A robot's wrist bracket has a round service opening over its joint, and we need 200 covers a year for it. Heights run along the joint axis from the arm's centre line. The opening is Ø100.4 with a sealing ledge at 96 mm, on which a sponge strip is pressed to 2 mm. Three Ø9 posts stand inside on a radius of 39 mm, 120° apart and tapped M2.5; one ends at 97 mm, the others at 100 mm. Cables arch to about 100 mm under the middle. The outside should continue the bracket's domed surface, which crowns at 111 mm, and offer a flat place for a 54 × 14 mm badge with round ends. Expect splashes, IP54 and knocks by hand.

Three posts at two heights decide the inside. The cover stands on them with its own Ø9 pillars, so the posts and not the sponge set its height, and the longer pillar lets it fit one way only. The skirt is Ø99.8, which leaves 0.3 mm all round, and ends at 98 mm to press the sponge to its 2 mm.

I print it in PA12 powder. It is shallow, so 200 a year take little room in the builds, and the domed wall of 2.5 mm needs no draft.

Each screw head sits in a Ø5 sink with 3 mm of plastic under it. The holes open inside the sponge's ring, so the screws must be the self-sealing kind, with an O-ring under the head. A raised oblong, with a flat top of about 67 × 21 mm and flanks at 22°, stands up to 115 mm and gives the badge a flat recess 0.6 mm deep. It is hollowed from behind, which keeps the wall at 2.5 mm under the badge and gives the cables more room to bend. A recess of the badge's own 54 × 14 mm would leave it no play, so the recess is 54.6 × 14.6 mm, for 0.3 mm all round.

The part in FreeCAD (millimetres):

```python
"""Wrist cover. It is drawn in place on the bracket: y is the joint axis, and heights are y from the arm's centre line."""

import math
import FreeCAD as App
import Part
from FreeCAD import Vector

GAP = 0.3  # round a cover, and round the badge in its recess
COVER_WALL = 2.5
SKIRT_WALL = 3
CLEARANCE = {2.5: 2.9, 3: 3.4, 4: 4.5, 5: 5.5, 8: 9}
COVER_M = 2.5
COVER_SINK = 5
LUG_GRIP = 3
DRAFT = 1
SKIRT_BAND = 1.5
CAP_EDGE = 4
STRIP_FITTED = 2
BRACKET = dict(
    hull=[(-144, -64, 64, 64, 2, 2), (-135, -65, 66, 65, 2, 2), (-121, -72, 79, 72, 2, 2.2), (-100, -75, 97, 75, 2, 2.7), (-70, -74, 108, 78, 2, 3.1),
          (-20, -70, 111, 80, 2, 3.4), (30, -70, 108, 82, 2, 3.8), (70, -70, 102, 82, 2, 4)],
    cover_d=100.4, cover_foot=96, posts=(39, {90: 97, 210: 100, 330: 100}), oblong=(76, 30, 115), badge=(54, 14, 0.6))

ABOUT_Y = Vector(0, 1, 0)


def tan(degrees):
    return math.tan(math.radians(degrees))


def polar(radius, degrees):
    return radius * math.cos(math.radians(degrees)), radius * math.sin(math.radians(degrees))


def circle_of(diameter, count, start=0):
    return [polar(diameter / 2, start + 360 * k / count) for k in range(count)]


def turned(corners, base=Vector(0, 0, 0)):
    """A round piece about y, from the corners (radius, y) of its half section."""
    points = [base + Vector(r, y, 0) for r, y in corners]
    face = Part.Face(Part.makePolygon(points + points[:1]))
    return face.revolve(base, ABOUT_Y, 360)


def eased(rows, count):
    """Rows at even steps of the first column, on curves through the given rows that never overshoot them."""
    steps = [b[0] - a[0] for a, b in zip(rows, rows[1:])]
    rates = [[(v - u) / h for u, v in zip(a, b)] for a, b, h in zip(rows, rows[1:], steps)]
    slopes = [rates[0], *([2 * p * q / (p + q) if p * q > 0 else 0 for p, q in zip(a, b)] for a, b in zip(rates, rates[1:])), rates[-1]]
    out = []
    for i in range(count):
        s, k = i * sum(steps) / (count - 1), 0
        while k < len(steps) - 1 and s > steps[k]:
            s, k = s - steps[k], k + 1
        t, h = s / steps[k], steps[k]
        out.append([(1 + 2 * t) * (1 - t) ** 2 * a + t * (1 - t) ** 2 * h * p + t * t * (3 - 2 * t) * b + t * t * (t - 1) * h * q
                    for a, b, p, q in zip(rows[k], rows[k + 1], slopes[k], slopes[k + 1])])
    return out


def section(z, y0, y1, half, full0, full1):
    """Points round the link's axis, y0 to y1 deep and twice half wide. Fullness 2 is an ellipse, 4 a rounded square."""
    points = []
    for across, along in circle_of(2, 24, -90):
        depth, full = (y1, full1) if along > 0 else (-y0, full0)
        reach = (abs(across) ** full + abs(along) ** full) ** (-1 / full)
        points.append(Vector(half * across * reach, depth * along * reach, z))
    return points


def hull(rows, inset=0):
    """The smooth body from which a link is cut, or the one that lies a wall's thickness inside it."""
    rings, wires = [section(*row) for row in eased(rows, 44)], []
    for below, ring, above in zip(rings[:1] + rings, rings, rings[1:] + rings[-1:]):
        normals = [(after - before).cross(b - a).normalize() for before, after, a, b in zip(ring[-1:] + ring, ring[1:] + ring[:1], below, above)]
        points = [p - Vector(n.x, n.y, 0) * (inset / (1 - n.z ** 2)) for p, n in zip(ring, normals)]
        curve = Part.BSplineCurve()
        curve.interpolate(Points=points, PeriodicFlag=True, Parameters=[float(k) for k in range(len(points) + 1)])
        wires.append(Part.Wire([curve.toShape()]))
    return Part.makeLoft(wires, True, False, False, 8)


def slot(length, width, y):
    """The outline of a slot along x, at height y."""
    r = width / 2
    c = length / 2 - r
    return Part.Wire([
        Part.LineSegment(Vector(-c, y, -r), Vector(c, y, -r)).toShape(),
        Part.Arc(Vector(c, y, -r), Vector(c + r, y, 0), Vector(c, y, r)).toShape(),
        Part.LineSegment(Vector(c, y, r), Vector(-c, y, r)).toShape(),
        Part.Arc(Vector(-c, y, r), Vector(-c - r, y, 0), Vector(-c, y, -r)).toShape()])


def flared_slot(length, width, top, depth, taper):
    """A slot that widens downwards from its top."""
    spread = 2 * depth * tan(taper)
    return Part.makeLoft([slot(length, width, top), slot(length + spread, width + spread, top - depth)], True, True)


def lug_holes(points, bore=CLEARANCE[COVER_M], grip=LUG_GRIP):
    hole, sink = bore / 2, COVER_SINK / 2
    return [turned([(0, -0.5), (hole, -0.5), (hole, grip), (sink, grip), (sink, 25), (0, 25)], point) for point in points]


POSTS = []  # one is lower, so that the cover fits one way only
for angle, level in BRACKET["posts"][1].items():
    across, along = polar(BRACKET["posts"][0], angle)
    POSTS.append(Vector(across, level, -along))
POST_D = 9


def round_cover(s):
    """The link's own surface over a skirt, whose end presses a sponge on the ledge in the mouth. Unscrewed, it lies loose."""
    rim, foot, top = s["cover_d"] / 2 - GAP, s["cover_foot"] + STRIP_FITTED, s["cover_foot"] + 50
    slope = (top - foot) * tan(DRAFT)
    room = hull(s["hull"], COVER_WALL).common(
        turned([(0, foot), (rim - SKIRT_WALL, foot), (rim - SKIRT_WALL - slope, top), (0, top)]))
    cover = hull(s["hull"]).common(
        turned([(0, foot), (rim - 0.3, foot), (rim, foot + 0.3), (rim, foot + SKIRT_BAND), (rim - slope, top), (0, top)]))
    return cover.cut(room)


s = BRACKET
(length, width, top), (*badge, badge_depth), foot = s["oblong"], s["badge"], max(s["posts"][1].values())
core = hull(s["hull"], COVER_WALL / 2)  # ends halfway through the cover's wall

oblong = flared_slot(length - 6, width - 6, top, top - foot, 22)
oblong = oblong.makeFillet(2, [e for e in oblong.Edges if e.CenterOfMass.y > top - 0.01])
recess = Part.Face(slot(*[size + 2 * GAP for size in badge], top)).extrude(Vector(0, -badge_depth, 0))
oblong = oblong.cut(recess).cut(core)

# room for the cables' bend
hollow = flared_slot(length - 4 - 2 * COVER_WALL, width - 4 - 2 * COVER_WALL, top - COVER_WALL - badge_depth, top - foot - 5, 22)

cover = round_cover(s).fuse(oblong)
# the edges where the oblong rises from the link's surface
seam = [e for e in cover.Edges
        if e.BoundBox.YMax < top - 2.5 and all(math.hypot(v.X, v.Z) < 42 for v in e.Vertexes)]
cover = cover.makeFillet(CAP_EDGE, seam)
cover = cover.cut(hollow)
for post in POSTS:
    cover = cover.fuse(Part.makeCylinder(POST_D / 2, 20, post, ABOUT_Y).common(core))
for hole in lug_holes(POSTS):
    cover = cover.cut(hole)

result = cover
Part.show(result)
```
